Where a servo's lead leaves the case, something must hold it, because people pull the servo out by its wires.

The lead is three wires side by side, each 1.2 mm thick, at 1.25 mm pitch. It passes through an opening in the case's end wall, 5.6 mm wide and 2.4 mm high with 0.4 mm corners. The seam between two shells runs through the opening's middle, so the shells close on the piece from above and below. The wall is 1.2 mm thick. This end is tipped into a panel first, so nothing may stand out more than 6 mm. Inside, a circuit board's edge lies 1.2 mm from the wall, 1.9 mm below the opening's middle.

The lead is threaded through before it is soldered. Expect gear grease, dust, −10 to 50 °C and constant bending. 200,000 a year.

NBR stands grease and stays soft enough to grip. The closing shells do the clamping, so there is no extra part.

The neck is moulded 2.7 mm high for a 2.4 mm opening. Above and below the wires the rubber goes from 0.75 to 0.6 mm, a squeeze of a fifth. The holding force still has to be tested.

Flanges of 7.4 × 3.4 mm stand on both sides of the wall, 1.23 mm apart, overlapping the opening by 0.5 mm above and below and 0.9 mm at the sides. The inner one stops the grommet from being pulled out.

A sleeve runs 4.6 mm out from the wall, so the wires bend in rubber and not over the case's edge. That is within the 6 mm allowed.

The piece is pressed in a mould parted at mid height. A side core forms the 3.7 × 1.2 mm slot, which fits the flat lead.

The model, in FreeCAD:

```python
"""Grommet. Its origin lies in the case's outer face; the sleeve points to -x."""

import math

import FreeCAD as App
import Part
from FreeCAD import Vector

WALL = 1.2
DRAFT = 1
WIRE_D = 1.2
WIRE_PITCH = 1.25
NOTCH_W = 5.6
NECK_H = 2.7
FLANGE_W, FLANGE_H, FLANGE_T, SLEEVE_W, SLEEVE_H, SLEEVE_L = 7.4, 3.4, 1, 5.6, 2.8, 4.6


def rounded_rectangle(x, width, height, radius):
    """Wire in the plane at x, width along y and height along z."""
    y, z = width / 2, height / 2
    a, b = y - radius, z - radius
    m = radius * math.sqrt(0.5)
    p = [
        Vector(x, y, -b), Vector(x, y, b),
        Vector(x, a, z), Vector(x, -a, z),
        Vector(x, -y, b), Vector(x, -y, -b),
        Vector(x, -a, -z), Vector(x, a, -z),
    ]
    return Part.Wire([
        Part.LineSegment(p[0], p[1]).toShape(),
        Part.Arc(p[1], Vector(x, a + m, b + m), p[2]).toShape(),
        Part.LineSegment(p[2], p[3]).toShape(),
        Part.Arc(p[3], Vector(x, -a - m, b + m), p[4]).toShape(),
        Part.LineSegment(p[4], p[5]).toShape(),
        Part.Arc(p[5], Vector(x, -a - m, -b - m), p[6]).toShape(),
        Part.LineSegment(p[6], p[7]).toShape(),
        Part.Arc(p[7], Vector(x, a + m, -b - m), p[0]).toShape(),
    ])


flanges = []
for start, thickness in ((-FLANGE_T, FLANGE_T), (WALL + 0.03, FLANGE_T - 0.1)):
    profile = Part.Face(rounded_rectangle(start, FLANGE_W, FLANGE_H, 0.4))
    flanges.append(profile.extrude(Vector(thickness, 0, 0)))

# neck, as moulded
neck = Part.Face(rounded_rectangle(0, NOTCH_W, NECK_H, 0.4)).extrude(Vector(WALL + 0.03, 0, 0))

inset = (SLEEVE_L - FLANGE_T) * math.tan(math.radians(DRAFT))
sleeve = Part.makeLoft([
    rounded_rectangle(-FLANGE_T, SLEEVE_W, SLEEVE_H, 1.2),
    rounded_rectangle(-SLEEVE_L, SLEEVE_W - 2 * inset, SLEEVE_H - 2 * inset, 1.2 - inset),
], True, True)

r = WIRE_D / 2
p1 = Vector(-SLEEVE_L - 1, -WIRE_PITCH, -r)
p2 = Vector(-SLEEVE_L - 1, WIRE_PITCH, -r)
p3 = Vector(-SLEEVE_L - 1, WIRE_PITCH, r)
p4 = Vector(-SLEEVE_L - 1, -WIRE_PITCH, r)
slot = Part.Face(Part.Wire([
    Part.LineSegment(p1, p2).toShape(),
    Part.Arc(p2, Vector(-SLEEVE_L - 1, WIRE_PITCH + r, 0), p3).toShape(),
    Part.LineSegment(p3, p4).toShape(),
    Part.Arc(p4, Vector(-SLEEVE_L - 1, -WIRE_PITCH - r, 0), p1).toShape(),
])).extrude(Vector(2 * (SLEEVE_L + 1), 0, 0))

grommet = neck.multiFuse(flanges + [sleeve]).removeSplitter()
result = grommet.cut(slot).removeSplitter()
Part.show(result)
```
